- Purpose: holds a robot's controller board upright in the base, plugs facing forward, where a technician reaches them once the cover is off.
- Datum: a line across the top of the steel bottom plate, 142 mm ahead of the robot's centre.
- Board: 136 x 84 mm, M3 fixings on 126 x 74 mm, centre 60.5 mm above the plate, back face 8 mm ahead of the datum.
- Plate: M4 threads 14 mm behind the datum, 28 mm each side of centre.
- Wi-Fi antenna at the middle of the board's +x edge: no metal behind the last 22 mm of the board, over 45 mm of height.
- A deck lies 108 mm above the plate.
- Load: 40 N from a hand pushing in a plug, 94 mm above the plate.
- Dry, indoors; 120 a year.

A board held upright off a flat plate asks for an angle. It is laser-cut from 1.9 mm aluminium sheet and bent once, so at this volume it needs no tool of its own.

The upright is 140 mm wide and 104.5 mm high, 2 mm past the board at both sides and at the top, and 3.5 mm under the deck. The foot runs 24 mm back, away from the plugs, so its two screws can be reached from above.

A plug pushed in with 40 N bends the sheet at the fold: 40 x 94 / 84 mm³ = 45 MPa, far below the alloy's yield.

Four 4.2 mm holes take pressed-in M3 standoffs, so the board is screwed on from the front alone. At the antenna a notch, 26 mm deep and 50 mm high with 4 mm corners, removes the metal behind it. The sheet is tumbled to take off sharp edges and stays bare.

The model, in FreeCAD:

```python
"""Controller bracket."""

import math

import FreeCAD as App
import Part
from FreeCAD import Vector

THIN = 1.9
BEND_R = 2
CLEAR = {3: 3.4, 4: 4.5, 5: 5.5, 6: 6.6, 8: 9}  # clearance holes for screws
CLINCH_HOLE = {3: 4.2, 4: 5.4}  # for self-clinching nuts and standoffs
STANDOFF_L = 8  # self-clinching, flush with the sheet's back
PLATE_Z = 70
PLATE_T = 9.53
PLATE_TOP = PLATE_Z + PLATE_T
CONTROLLER, CONTROLLER_Y, CONTROLLER_Z, CONTROLLER_PITCH = (136, 84), -150, 140, (126, 74)  # it stands upright, with its plugs toward the front, just inside the cover
CONTROLLER_HOLES = [(i * CONTROLLER_PITCH[0] / 2, j * CONTROLLER_PITCH[1] / 2) for i in (1, -1) for j in (1, -1)]
STAND_Y, STAND_FOOT, ANTENNA_NOTCH = CONTROLLER_Y + STANDOFF_L, 24, (26, 50)  # the controller's bracket
STAND_W, STAND_H = CONTROLLER[0] + 4, CONTROLLER_Z + CONTROLLER[1] / 2 + 2 - PLATE_TOP
STAND_HOLES = [(s * 28, STAND_Y + 14) for s in (1, -1)]


def rod(start, way, d, length):
    return Part.makeCylinder(d / 2, length, start, way)


FRONT = Vector(0, -1, 0)
UP = Vector(0, 0, 1)


def angle_section(height, foot):
    """A bracket's section in y and z: its upright stands just before y = 0, and its foot runs along +y."""
    outer = BEND_R + THIN
    y, z = BEND_R, outer  # the bend's centre
    c = math.sqrt(0.5)
    points = [
        Vector(0, -THIN, height),
        Vector(0, -THIN, z),
        Vector(0, y, 0),
        Vector(0, foot, 0),
        Vector(0, foot, THIN),
        Vector(0, y, THIN),
        Vector(0, 0, z),
        Vector(0, 0, height),
    ]
    curves = [
        Part.LineSegment(points[0], points[1]),
        Part.Arc(points[1], Vector(0, y - outer * c, z - outer * c), points[2]),
        Part.LineSegment(points[2], points[3]),
        Part.LineSegment(points[3], points[4]),
        Part.LineSegment(points[4], points[5]),
        Part.Arc(points[5], Vector(0, y - BEND_R * c, z - BEND_R * c), points[6]),
        Part.LineSegment(points[6], points[7]),
        Part.LineSegment(points[7], points[0]),
    ]
    return Part.Face(Part.Wire([curve.toShape() for curve in curves]))


edge, middle = STAND_W / 2, CONTROLLER_Z - PLATE_TOP
section = angle_section(STAND_H, STAND_FOOT)
section.translate(Vector(-edge, 0, 0))
bracket = section.extrude(Vector(STAND_W, 0, 0))

# no metal lies behind the antenna
notch = Part.makeBox(2 * ANTENNA_NOTCH[0], THIN, ANTENNA_NOTCH[1],
                     Vector(edge - ANTENNA_NOTCH[0], -THIN, middle - ANTENNA_NOTCH[1] / 2))
notch = notch.makeFillet(4, [e for e in notch.Edges if abs(e.Length - THIN) < 0.01])

holes = [rod(Vector(x, y - STAND_Y, 0), UP, CLEAR[4], THIN) for x, y in STAND_HOLES]
holes += [rod(Vector(x, 0, middle + z), FRONT, CLINCH_HOLE[3], THIN) for x, z in CONTROLLER_HOLES]
bracket = bracket.cut([notch] + holes)

result = bracket.removeSplitter()
Part.show(result)
```
